This piece takes live current out of a kettle's boil-dry switch to a push-on lead. Datum: the tab's detent hole; u runs toward the tab's nose, v across, z = 0 is the face toward the heater.

- Receptacle: for tabs of 6.3 x 0.8 mm to IEC 61210, hole 4.3 mm from the nose, pushed on along -u with 80 N.
- Fixed contact: 1.5 mm shank at u = -27.3, v = 3.5, head on z = 0.8; pressed with up to 1.2 N.
- Nylon body: lies on the z = 0.8 face. Slots, 2.6 mm along u by 1.9 mm, pass through it at (-8.7, 4.2), (-8.7, -2.5) and (-21.5, -2.5). Its far side is at z = 3.3 at the first two and 2.3 at the third. Its guide for a push rod, 4.8 mm wide and centred on (-28.7, 0), comes down past the arm's end; the guide's flat face is 2 mm from the contact's centre.
- 13 A; dies can't coin bevels.
- Quantity: 1,000,000 a year.

The receptacle fixes the tab at 6.3 x 0.8 mm, so I stamp the whole terminal from 0.8 mm brass C260 in a progressive die. The nose is chamfered in plan by 1.3 mm, since the die can't coin a bevel.

Behind the tab a neck leads to an arm that carries the contact. Between the legs the neck is 4.75 mm wide, or 3.8 mm², which takes 13 A at 3.4 A/mm².

Three legs, 2.4 mm wide, are bent up through the body's slots and staked to heads 3.6 mm wide. Two stand near the tab and one beside the contact, where it keeps the arm from sagging under the spring. Their edges also take the receptacle's push: shared by all three, 80 / (0.8 x (2.5 + 2.5 + 1.5)) is about 15 MPa on the nylon.

The part in CadQuery (millimetres):

```python
"""Live terminal, drawn as staked in the body; before that its legs have no heads and run 1.05 mm past the body's far side."""

import cadquery as cq

PLAY = 0.1
TAB_W, TAB_T, TAB_HOLE, TAB_NOSE, TAB_CHAMFER = 6.3, 0.8, 1.7, 4.3, 1.3
WELL_Z = 16.2
TERMINAL_AT, TERMINAL_ANGLE, TERMINAL_Z = (26.6, -17.5), 22, 13.9
SEAT_U = -13.8
POCKET_Z = 17.2
LEG_U, LEG_W, LEG_V, LEG_HEAD = (-8.7, -21.5), 2.4, (-1.6, 3.3), (3.6, 0.7)
LEGS = [(LEG_U[0], LEG_V[1], 1, POCKET_Z), (LEG_U[0], LEG_V[0], -1, POCKET_Z), (LEG_U[1], LEG_V[0], -1, WELL_Z)]  # u, v, side, head; the last holds the contact's arm
ARM_END = [(-2.2, 3, 1.5), (-2.2, -1.95, 1.5), (3, -1.3, 0.8)]  # about the contact
TERMINAL_FRAME = cq.Location((*TERMINAL_AT, 0), (0, 0, 1), TERMINAL_ANGLE)
CONTACT_Y = 24.5
CONTACT_SHANK = 1.5


def turn(corners, frame):
    """Corners (x, y, radius) that are given in another frame."""
    return [(*(frame * cq.Location((x, y, 0))).toTuple()[0][:2], r) for x, y, r in corners]


def tab_nose(x):
    half = TAB_W / 2
    return [(x - TAB_CHAMFER, -half, 0.4), (x, TAB_CHAMFER - half, 0.4), (x, half - TAB_CHAMFER, 0.4), (x - TAB_CHAMFER, half, 0.4)]


CONTACT_UV = (TERMINAL_FRAME.inverse * cq.Location((0, -CONTACT_Y, 0))).toTuple()[0][:2]


def terminal_outline():
    """Tab, neck between the legs, and the arm that carries the fixed contact."""
    arm = cq.Location((*CONTACT_UV, 0), (0, 0, 1), -TERMINAL_ANGLE)
    knee, relief = SEAT_U - 0.5, LEG_W / 2 + TAB_T
    return [*tab_nose(TAB_NOSE), (knee, TAB_W / 2, 2), *turn(ARM_END, arm), (LEG_U[1] - relief, LEG_V[0], 0.4), (LEG_U[0] + relief, LEG_V[0], 0), (LEG_U[0] + relief, -TAB_W / 2, 0.4)]


head_w, head_h = LEG_HEAD
corners = terminal_outline()
terminal = cq.Workplane("XY").polyline([c[:2] for c in corners]).close().extrude(TAB_T)
for x, y, r in corners:
    if r:
        terminal = terminal.edges(cq.selectors.NearestToPointSelector((x, y, TAB_T / 2))).fillet(r)
terminal = terminal.cut(cq.Workplane("XY").circle(TAB_HOLE / 2).extrude(TAB_T))
terminal = terminal.cut(cq.Workplane("XY").moveTo(*CONTACT_UV).circle((CONTACT_SHANK + PLAY) / 2).extrude(TAB_T))

for u, v, way, head_z in LEGS:
    x, top = v + way * 1.5 * TAB_T, head_z - TERMINAL_Z
    leg = (
        cq.Workplane("YZ", origin=(u, 0, 0))
        .moveTo(v - way, 0)
        .lineTo(v, 0)
        .tangentArcPoint((v + way * 2 * TAB_T, 2 * TAB_T), relative=False)
        .lineTo(v + way * 2 * TAB_T, top)
        .lineTo(v + way * TAB_T, top)
        .lineTo(v + way * TAB_T, 2 * TAB_T)
        .tangentArcPoint((v, TAB_T), relative=False)
        .lineTo(v - way, TAB_T)
        .close()
        .extrude(LEG_W / 2, both=True)
    )
    head = cq.Workplane("XY", origin=(u, x, top + head_h / 2)).box(head_w, TAB_T, head_h)
    terminal = terminal.union(leg).union(head)

result = terminal
```
